The tail fin of a 90 mm long desk narwhal is lifted and lowered by a thin wire from below. From its front joint, where the body ends about 5.4 mm wide and 4 mm high, it takes half of a flat flexible strip (5 mm wide, 0.175 mm thick, 2.9 mm deep in each part, gap 0.6 mm, 15° of bend each way). At x = 6.3 mm it hangs on the wire's upright eye, 3 mm across outside and made of 0.6 mm wire, by a removable 1.4 mm cross pin 5 mm long that is pushed in from the rear flank. The load is normally below 0.1 N, and 1.1 N when someone holds the figure at mid stroke. The tail may span 36 mm and reach 35 mm behind the joint; 400 a year.

A thin tail must hide a wire eye, and that sets its thickness. At 3.5 mm of walnut, the 3.1 mm long seat for the eye closes 0.6 mm under the top face, so nothing shows from above.

The pin's hole lies 0.4 mm below mid thickness, where the seat would leave a roof of only 0.2 mm. The eye lifts the tail by this roof, not by the pin: it has 0.05 mm of room above it, against 0.2 mm of play round the pin. At 1.1 N, a 1 mm strip of the roof, held at both sides of the 1.5 mm wide seat, sees (1.1 × 1.5 / 8) / (0.6² / 6) = 3.4 MPa; walnut bears about 4.8 MPa across the grain. Should the roof dent by 0.15 mm, the pin takes over. Otherwise the pin carries only when the wire pulls down, on the 0.7 mm of wood below its hole. The hole is 1.3 mm for a 1.4 mm pin, which grips dry and pulls out again. A 2.8 mm spot face seats its head.

Below the seat, a funnel widens to about 4.6 × 2 mm and leads the eye to the pin.

The outline is routed from both faces, about 30 mm across and 29 mm long, with 1 mm rounded edges. The root is 5 mm wide, as wide as the strip, so its slit runs out through both flanks. Bevels of 3° free the joint.

The part in build123d (millimetres):

```python
"""Flukes."""

import math
from build123d import *

PIN_GRIP = 0.1  # all brass pins are pushed dry into holes so much smaller, and pull out by their heads
STATIONS = (0, 17.5, 31.5, 46, 60)  # where head, chest, belly, tail stock and flukes begin
GAP, BEVELS = 0.6, (3, 6.5, 6.5, 3)  # between the ridges of two sections; slope of their faces at each joint
SLIT_W, SLIT_DEPTH, SLIT_FLAT, SAW_D = 0.4, 2.9, 0.8, 9  # left by a keyseat cutter that runs SLIT_FLAT across
MOUTH_W, MOUTH_DEPTH, MOUTH_FLAT = 1, 1.1, 3  # at the narrow tail root, slit and mouth run out through the flanks
FLUKE_T, FLUKE_R = 3.5, 1
FLUKE_CORNERS = [(GAP / 2, 2.5, 0), (8.5, 3, 12), (17, 12, 18), (29.5, 15.8, 1.5), (28, 5.5, 8), (22.5, 0, 2.6)]  # x, y, radius
WIRE_D = 0.6
EYE_R = 1.2
CARRIED = (0, 2, 4)
PIVOTS = [(10.3, -2.5), (6.6, -3.4), (6.3, -0.4)]  # in their sections
SEAT_R, SEAT_W = EYE_R + WIRE_D / 2 + 0.05, 1.5
FUNNELS = {0: (-3.5, 3, 3, 4.5), 2: (-2.2, 2.6, 2, 1.5)}  # head and flukes: the mouth's from, to, width and depth, about the pivot
KEEL_W, KEEL_SAW_D = 0.7, 12  # the belly's seat is a saw cut, which holds the figure within 2 degrees of the middle wire
PIVOT_D = 1.4
PIVOT_PINS = [(5.2, 8), (4.7, 8), (3, 5)]  # spot face on the rear flank, and length
SPOT_FACE_D = 2.8
Z_MIN = (Align.CENTER, Align.CENTER, Align.MIN)
Z_MAX = (Align.CENTER, Align.CENTER, Align.MAX)


def tan(degrees):
    return math.tan(math.radians(degrees))


def section_ends(k):
    """The ridges at which section k ends, as (x, way into the wood, bevel)."""
    front = [(GAP / 2, 1, BEVELS[k - 1])] if k else []
    rear = [(STATIONS[k + 1] - STATIONS[k] - GAP / 2, -1, BEVELS[k])] if k < len(BEVELS) else []
    return front + rear


def saw_cut(depth, flat):
    """What a keyseat cutter takes from a ridge at x = 0, toward +x."""
    with BuildSketch() as outline, Locations((depth - SAW_D / 2, 0)):
        SlotCenterToCenter(flat, SAW_D, rotation=90)
    return outline.sketch


def funnel_outline(wire, part):
    """The pocket of head or flukes, at that part of the way from its seat to its mouth."""
    start, end, width = (a + (b - a) * part for a, b in zip((-SEAT_R, SEAT_R, SEAT_W), FUNNELS[wire]))
    with BuildSketch() as outline, Locations((PIVOTS[wire][0] + (start + end) / 2, 0)):
        RectangleRounded(end - start, width, SEAT_W / 2 - 0.01)
    return outline.sketch


def keel_centre():
    """The axis of the saw that cuts the belly's seat, in x and z."""
    return PIVOTS[1][0], PIVOTS[1][1] + SEAT_R - KEEL_SAW_D / 2


def section(k, blank):
    """Section k of the blank, with bevelled faces, a slit for each spine strip and, if a wire carries it, the seat for the eye."""
    reach = 100
    with BuildPart() as piece:
        add(blank)
        for x, way, bevel in section_ends(k):
            with BuildSketch(Plane.XZ):
                with BuildLine():
                    lean = x + way * 10 * tan(bevel)
                    Polyline((x, 0), (lean, 10), (x - way * reach, 10), (x - way * reach, -10), (lean, -10), close=True)
                make_face()
            extrude(amount=reach, both=True, mode=Mode.SUBTRACT)
            ridge = Plane((x, 0, 0), x_dir=(way, 0, 0), z_dir=(0, 0, 1))
            extrude(ridge * saw_cut(SLIT_DEPTH, SLIT_FLAT), SLIT_W / 2, both=True, mode=Mode.SUBTRACT)
            extrude(ridge * saw_cut(MOUTH_DEPTH, MOUTH_FLAT), MOUTH_W / 2, both=True, mode=Mode.SUBTRACT)
        if k in CARRIED:
            wire = CARRIED.index(k)
            x, z = PIVOTS[wire]
            if wire in FUNNELS:
                seat = Pos(Z=z) * funnel_outline(wire, 0)
                extrude(seat, SEAT_R, mode=Mode.SUBTRACT)
                loft([seat, Pos(Z=z - FUNNELS[wire][3]) * funnel_outline(wire, 1)], ruled=True, mode=Mode.SUBTRACT)
            else:
                with BuildSketch(Plane.XZ), Locations(keel_centre()):
                    Circle(KEEL_SAW_D / 2)
                extrude(amount=KEEL_W / 2, both=True, mode=Mode.SUBTRACT)
            flank, length = PIVOT_PINS[wire]
            with Locations(Plane((x, flank, z), z_dir=(0, 1, 0))):
                Cylinder((PIVOT_D - PIN_GRIP) / 2, length, align=Z_MAX, mode=Mode.SUBTRACT)
                Cylinder(SPOT_FACE_D / 2, reach, align=Z_MIN, mode=Mode.SUBTRACT)
    return piece.part


def rounded_polygon(corners):
    with BuildSketch() as outline:
        Polygon([(x, y) for x, y, _ in corners], align=None)
        for x, y, radius in corners:
            if radius:
                fillet(outline.vertices().sort_by_distance((x, y, 0))[0], radius)
    return outline.sketch


def flukes_outline():
    return rounded_polygon([(x, -y, radius) for x, y, radius in FLUKE_CORNERS] + FLUKE_CORNERS[-2::-1])


with BuildPart() as blank:
    extrude(flukes_outline(), FLUKE_T / 2, both=True)
    fillet([edge for edge in blank.edges().filter_by(Plane.XY) if edge.center().X > 1], FLUKE_R)

result = section(4, blank.part)
```
